A drone's propeller motor needs a shaft that joins its spinning bell to two bearings. The propeller hub is screwed to the bell, so the shaft carries no drive torque, only lift of about 295 N either way and side loads.

Heights from the motor's mounting face:
- 6902 inner ring, bore 15 mm, from 3.4 mm; 6002 inner ring, bore 15 mm, from 29 to 38 mm. Spacers fill the gaps, up to the bell.
- Bell: bore 16 mm, from 45.5 to 53 mm.
- Propeller hub: lies on the bell's top at 53 mm, with a 22 mm centring bore.
- Below the lower ring, an M6 × 16 screw with a 1.6 mm washer clamps the stack.

The rings must go on without force through the balls. It works in spray and should be light. Yearly need: 320.

Nothing may be pressed through the balls, so the journal is 14.99 mm and slides through both rings; the end screw clamps them. The tip stops 0.5 mm inside the lower ring, so the washer bears on the ring and not on the shaft.

Only the bell is a press fit: 16.04 mm in its 16 mm bore. Above it a 21.94 mm head, 4 mm high, lands on the bell and centres the propeller hub. When the rotor pulls upward, the bell pushes on this head, so the lift doesn't depend on the press fit.

Journal, seat and head are turned in one chucking, which keeps the propeller true to the bearings. Stainless 303 cuts freely and needs no coating that would spoil the fits.

A 10 mm bore, 28 mm deep from the top, saves about 18 g. It ends 6 mm short of the M6 thread's core hole.

CAD program (CadQuery, mm):

```python
"""Motor shaft."""

import cadquery as cq

PITCH = {3: 0.5, 4: 0.7, 5: 0.8, 6: 1.0, 8: 1.25}
BELL_TOP = 53
BELL_UNDER = 45.5
BEARING_BORE = 15
WAVE_Z = 2
PRELOAD = (27.6, 23, 0.3, 1.4)
FLOATING_Z = WAVE_Z + PRELOAD[3]
SHAFT_SEAT, PILOT_D, PILOT_H, SHAFT_BORE = 16, 22, 4, (10, 28)
JOURNAL_D, SHAFT_TIP = BEARING_BORE - 0.01, FLOATING_Z + 0.5
SHAFT_OUTSIDE = [
    (JOURNAL_D / 2 - 0.8, SHAFT_TIP),
    (JOURNAL_D / 2, SHAFT_TIP + 1.5),
    (JOURNAL_D / 2, BELL_UNDER),
    (SHAFT_SEAT / 2 + 0.02, BELL_UNDER + 1.5),
    (SHAFT_SEAT / 2 + 0.02, BELL_TOP),
    (PILOT_D / 2 - 0.03, BELL_TOP),
    (PILOT_D / 2 - 0.03, BELL_TOP + PILOT_H - 0.5),
    (PILOT_D / 2 - 0.53, BELL_TOP + PILOT_H),
]


def core_depth(m, depth):
    return depth + 3 * PITCH[m]


def tapped(wp, m, depth):
    """A blind thread down from each of the current locations, with its drilled run-out."""
    return wp.cboreHole(m - PITCH[m], m, depth, core_depth(m, depth))


SHAFT_THREAD = 16

shaft = (
    cq.Workplane("XZ")
    .polyline([(0, SHAFT_OUTSIDE[0][1]), *SHAFT_OUTSIDE, (0, SHAFT_OUTSIDE[-1][1])])
    .close()
    .revolve(360, (0, 0, 0), (0, 1, 0))
)
shaft = tapped(shaft.faces("<Z").workplane(origin=(0, 0, 0)), 6, SHAFT_THREAD)
shaft = shaft.faces(">Z").workplane(origin=(0, 0, 0)).hole(*SHAFT_BORE)

result = shaft
```
